A robot's lamp housing comes in two halves, and this job is the back half, which lies flat on a metal side plate. Datum: the middle of the housing's upper end on the plate; y runs up, z out from the plate.

Two M4 screws at (±7.5, -29) go through housing and plate, tightened by hand. The front half meets yours at z = 2.3 with an outline of 24 x 54 mm and 2 mm corners. Inside its rim is a rebate, from 0.8 to 1.8 mm in from the outline and 0.9 deep, to locate the halves. Round each screw it has a 7.8 mm boss that comes down to the joint.

A circuit board of 20 x 50 x 1 mm lies inside below the joint, centred in the outline, and is cut away 8.2 mm wide round each screw. At the lower end a plug enters just above the joint, and its way, 9.9 mm wide, must stay open. We need 6,000 a year, for indoor use.

It is a shallow tray with a locating lip, in a quantity that pays for a simple mould, so I choose moulded ABS.

The floor is 1.2 mm thick. The board lies on it with its top at z = 2.2, just under the joint, and has 0.3 mm to the walls all round. The walls are 1.7 mm thick. Along their inner edge stands a tongue 0.8 mm wide and 0.8 high, which enters the front half's rebate with 0.1 mm to spare on each side. It is interrupted at the lower end, where the plug passes. As drawn, the ends of this gap lean inward by 3 degrees as they rise, so that it narrows from 9.9 to 9.8 mm and catches on the mould by 0.04 mm a side. Before the mould is cut they must lean the other way, 9.9 mm apart at the joint and 10.0 mm at the tongue's top.

Round each screw a 7 mm boss rises to the joint, with a 4.3 mm hole. The clamping force then runs through solid plastic instead of squeezing the rim or dishing the floor, and the boss passes the board's cut-out with 0.6 mm a side. The outer walls have 1 degree of draft.

The model, in CadQuery:

```python
"""Light base."""

import cadquery as cq

M4_CLEAR = 4.3
SIDES = (1, -1)  # signs of x for the two screws
TONGUE = 0.8
DRAFT, SHUT_OFF = 1, 3
PH3 = (9.9, 7.6, 5.5)
LIGHT_W = 24
LIGHT_L = 54
LIGHT_R = 2
LIGHT_WALL = 1.7
LIGHT_SKIN = 1.2
LIGHT_SEAM = 2.3
LIGHT_SCREWS = [(x * 7.5, -29) for x in SIDES]
LIGHT_BOSS_D = 7


def rounded(w, l, r):
    return cq.Sketch().rect(w, l).vertices().fillet(r)


def light_outline(inset=0):
    return rounded(LIGHT_W - 2 * inset, LIGHT_L - 2 * inset, max(LIGHT_R - inset, 0.4))


def light_plane(z):
    return cq.Workplane("XY", origin=(0, -LIGHT_L / 2, z))


def light_notch():
    """The way for the plug, through the lower end."""
    return (
        cq.Workplane("XY", origin=(0, LIGHT_WALL / 2 - LIGHT_L, LIGHT_SEAM))
        .placeSketch(rounded(PH3[0], LIGHT_WALL + 2, 0.5))
        .extrude(PH3[2], taper=SHUT_OFF)
    )


# The tray, drafted towards its rounded underside
base = (
    light_plane(LIGHT_SEAM)
    .workplane(invert=True)
    .placeSketch(light_outline())
    .extrude(LIGHT_SEAM, taper=DRAFT)
    .faces("<Z")
    .edges()
    .fillet(0.8)
)

# The tongue stands on the seam, and the pocket runs down through it
tongue = light_plane(LIGHT_SEAM).placeSketch(light_outline(LIGHT_WALL - TONGUE)).extrude(TONGUE)
pocket = light_plane(LIGHT_SKIN).placeSketch(light_outline(LIGHT_WALL)).extrude(LIGHT_SEAM)
base = base.union(tongue).cut(pocket).cut(light_notch())

# Screw bosses and their holes
bosses = (
    cq.Workplane("XY", origin=(0, 0, LIGHT_SKIN))
    .pushPoints(LIGHT_SCREWS)
    .circle(LIGHT_BOSS_D / 2)
    .extrude(LIGHT_SEAM - LIGHT_SKIN)
)
holes = cq.Workplane("XY").pushPoints(LIGHT_SCREWS).circle(M4_CLEAR / 2).extrude(LIGHT_SEAM)

result = base.union(bosses).cut(holes)
```
